Soft scrubbing wheel in the nose of a pool robot, for the edges of steps.
- Datum: the brush's axis, and the wheel's own middle along it.
- It is pushed on a hexagonal plastic core, 12 mm across flats, which must turn it without slip. Half a brush gets 0.1 N m at 80 rpm.
- Neighbours on the core: 19 mm hubs or stops begin 12.0 to 12.3 mm from the middle on both sides. The wheel must keep its place between them.
- The hull's outer surface lies 16 mm from the axis. The wheel reaches out through a window 13 to 15 mm wide.
- Inside the hull a fixed wall lies 23.7 mm from the axis.
- It meets tiles, concrete and liner, which it must not scratch, in chlorinated water and sun.
- Four a robot, 120,000 a year.

A wheel that must scrub but not scratch should be soft, so I mould it in TPE.

Its radius is 22.9 mm. It stands out of the hull by about 7 mm and still clears the wall inside by 0.8 mm. Eight lobes, 6 mm wide at the root and 3.6 mm at the tip, bend over an edge one after another. Their corners are rounded by 1.4 mm. At 10 mm wide and centred, the lobes keep at least 1.5 mm to the sides of the window.

The hub is 24 mm long and 19 mm across, so it fills the place between its neighbours and needs no clip. Its hexagon is 11.5 mm across flats and stretches by 0.5 mm over the core. That grip holds it, and the flats carry the torque. Both ends of the hexagon flare to 13.2 mm, so it can go on either way round.

The mould parts in the middle, and the piece is gated on a lobe.

CAD program (build123d, mm):

```python
"""Brush star."""

from math import cos, degrees, hypot, radians, sin, sqrt, tan
from build123d import *

def polar(centre, radius, angle):
    return centre[0] + radius * cos(radians(angle)), centre[1] + radius * sin(radians(angle))


def lean(height, draft=1.0):
    return abs(height) * tan(radians(draft))


STAR_R, STAR_W, STAR_XS = 23, 10, (25, 99)
RIB_R, RIB_PITCH, RIBS = 17, 10, 5
RIB_XS = [sum(STAR_XS) / 2 + (k - (RIBS - 1) / 2) * RIB_PITCH for k in range(RIBS)]
STAR_HUB = RIB_XS[0] - RIB_PITCH / 2 - STAR_XS[0]  # half the hub's length, up to the neighbour on the core
CORE_AF = 12
PLUG_R = 9.5
GRIP_AF = CORE_AF - 0.5
SUB = Mode.SUBTRACT


def turned(*points):
    """A body of revolution about z through (radius, z)."""
    return Solid.revolve(Face(Wire.make_polygon([(r, 0, z) for r, z in points])), 360, Axis.Z)


def post(d, z0, z1, at=(0, 0), draft=0.75):
    """A boss or a cored hole: d across at z0, with draft toward z1."""
    return Pos(*at) * turned((0, z0), (d / 2, z0), (d / 2 - lean(z1 - z0, draft), z1), (0, z1))


def lobed_face(count, root_r, tip_r, root_w, tip_w):
    """Blades, lobes or treads round a hub."""
    corners = [(root_r, -root_w), (tip_r, -tip_w), (tip_r, tip_w), (root_r, root_w)]
    return Face(Wire.make_polygon([polar((0, 0), r, 360 * k / count + degrees(w / 2 / r)) for k in range(count) for r, w in corners]))


def hexagon(flats, z0, z1, draft=0.0):
    ends = [(flats, z0), (flats - 2 * lean(z1 - z0, draft), z1)]
    return Solid.make_loft([Wire.make_polygon([(*polar((0, 0), size / sqrt(3), 60 * k), z) for k in range(6)]) for size, z in ends], True)


def core_grip(z0, z1):
    """The hexagon by which a soft ring grips the core, with a lead-in at each end."""
    return [hexagon(GRIP_AF, z0, z1), hexagon(CORE_AF + 1.2, z0, z0 + 1.5, 30), hexagon(CORE_AF + 1.2, z1, z1 - 1.5, 30)]


with BuildPart() as part:
    extrude(lobed_face(8, 10.5, STAR_R - 0.1, 6, 3.6), STAR_W / 2, both=True)
    fillet([e for e in part.edges().filter_by(Axis.Z) if hypot(e.center().X, e.center().Y) > RIB_R], 1.4)
    add([post(2 * PLUG_R, 0, s * STAR_HUB) for s in (1, -1)])  # hubs, by which the rings stop on each other
    add(core_grip(-STAR_HUB, STAR_HUB), mode=SUB)

result = part.part
```
